Please design the pivot that carries one side of a robot's wrist in its fork and lets a drive shaft pass through its middle. All z are millimetres outward from the wrist centre along the pivot axis.

- Wrist bearing: 25 × 37 × 7, z 26 to 33. Bear only on its inner ring, up to 28.8 diameter.
- Wrist opening: 33 diameter, to z 40.
- Fork: z 42 to 52, bore 32, four M3 threads on a 42 circle. A loose packing of 0.3 to 0.8, 0.5 as drawn, lies on its outer face.
- Drive shaft: 8 diameter, in two bearings 8 × 16 × 5 at z 21 to 26 and 57 to 62. Its 10.4 collar lies at z 20 to 21.
- A gear's back lies at z 20.

The wrist loads it with 360 N across and 100 N along the axis. It must pull out by hand when the packing is changed. We build 60 a year, one in each.

It is a stepped sleeve: the wrist's bearing outside, the shaft's bearings inside, the fork between them. I turn it from C45 bar. The wrist bearing's journal, the fork spigot and the inner shaft seat are cut in one chucking, so that they share an axis.

The journal is 24.99 mm, a hand push fit. A 28.5 mm shoulder meets the inner ring only. The spigot is 31.96 mm in the 32 mm fork bore. A 52 mm flange, 4 mm thick, bears on the packing.

Both shaft seats are 15.99 mm, a light press. Between them the bore is 14 mm, which gives each bearing a 1 mm shoulder and clears the shaft. A 28 mm boss carries the outer seat to z 62. The inner end stops at z 21, which leaves the collar its 1 mm before the gear.

At the fork the bending is 360 N × 12.5 mm = 4.5 N·m, about 2 MPa.

The model, in CadQuery:

```python
"""Pivot trunnion."""

import math
import cadquery as cq

CLEAR = {3: 3.4, 4: 4.5, 5: 5.5, 6: 6.6, 8: 9, 10: 11, 12: 13.5}  # clearance holes
LEAD_IN = 0.5  # chamfer at seats and spigots
SLIP = 0.04  # play of a spigot in its seat, taken off the spigot
LIGHT = 0.01
BALLS = {"684": (4, 9, 4), "688": (8, 16, 5), "6000": (10, 26, 8), "6804": (20, 32, 7), "6805": (25, 37, 7), "6810": (50, 65, 7)}  # bore, outside, width
MITRE_BACK = 20
FORK_IN = 42
FORK_OUT = 52
BEARING_Y = 26
TRUNNION_PLAY = 0.01  # the pivot is pushed by hand, with mounting paste, into the wrist bearing; its shoulder and that of the pivot on the wrist's other side hold the two inner rings between them
PITCH_BEARING_Y = 57  # inner side of the drive shaft's outer bearing
PIVOT_D, PIVOT_OD, PIVOT_END = 32, 52, MITRE_BACK + 1  # this pivot
PIVOT_HOLES = 42  # hole circle
PIVOT_FLANGE = PITCH_BEARING_Y + BALLS["688"][2] - FORK_OUT
PIVOT_GRIP, PIVOT_SHIM = 4.5, 0.5  # the shim is the packing on the fork, chosen from 0.3 to 0.8 so that the wrist's bearings have neither play nor load


def chamfered(profile):
    """A lathe profile of (radius, z) or (radius, z, chamfer) corners, with the chamfers drawn out."""
    points = []
    for before, corner, after in zip(profile[-1:] + profile[:-1], profile, profile[1:] + profile[:1]):
        if len(corner) == 2:
            points.append(corner)
            continue
        for toward in (before, after):
            share = corner[2] / math.dist(corner[:2], toward[:2])
            points.append(tuple(round(corner[k] + share * (toward[k] - corner[k]), 4) for k in (0, 1)))
    return points


SMALL_BEARING = BALLS["688"]
SMALL_SEAT = (SMALL_BEARING[1] - LIGHT) / 2
PIVOT_BEARING, PIVOT_TOP = BALLS["6805"], FORK_OUT + PIVOT_FLANGE
PIVOT_PROFILE = [
    (SMALL_SEAT, PIVOT_END, 0.3),
    ((PIVOT_BEARING[0] - TRUNNION_PLAY) / 2, PIVOT_END, LEAD_IN),
    ((PIVOT_BEARING[0] - TRUNNION_PLAY) / 2, BEARING_Y + PIVOT_BEARING[2]),
    (14.25, BEARING_Y + PIVOT_BEARING[2]),
    (14.25, FORK_IN - 1),
    ((PIVOT_D - SLIP) / 2, FORK_IN - 1, LEAD_IN),
    ((PIVOT_D - SLIP) / 2, FORK_OUT + PIVOT_SHIM),
    (PIVOT_OD / 2, FORK_OUT + PIVOT_SHIM),
    (PIVOT_OD / 2, FORK_OUT + PIVOT_GRIP, LEAD_IN),
    (14, FORK_OUT + PIVOT_GRIP),
    (14, PIVOT_TOP, LEAD_IN),
    (SMALL_SEAT, PIVOT_TOP, 0.3),
    (SMALL_SEAT, PITCH_BEARING_Y),
    (7, PITCH_BEARING_Y),
    (7, PIVOT_END + SMALL_BEARING[2]),
    (SMALL_SEAT, PIVOT_END + SMALL_BEARING[2]),
]

trunnion = (
    cq.Workplane("XZ")
    .polyline(chamfered(PIVOT_PROFILE))
    .close()
    .revolve(360, (0, 0, 0), (0, 1, 0))
)
holes = (
    cq.Workplane("XY")
    .workplane(offset=FORK_OUT + PIVOT_GRIP)
    .polarArray(PIVOT_HOLES / 2, 45, 360, 4)
    .circle(CLEAR[3] / 2)
    .extrude(-(PIVOT_GRIP - PIVOT_SHIM))
)

result = trunnion.cut(holes)
```
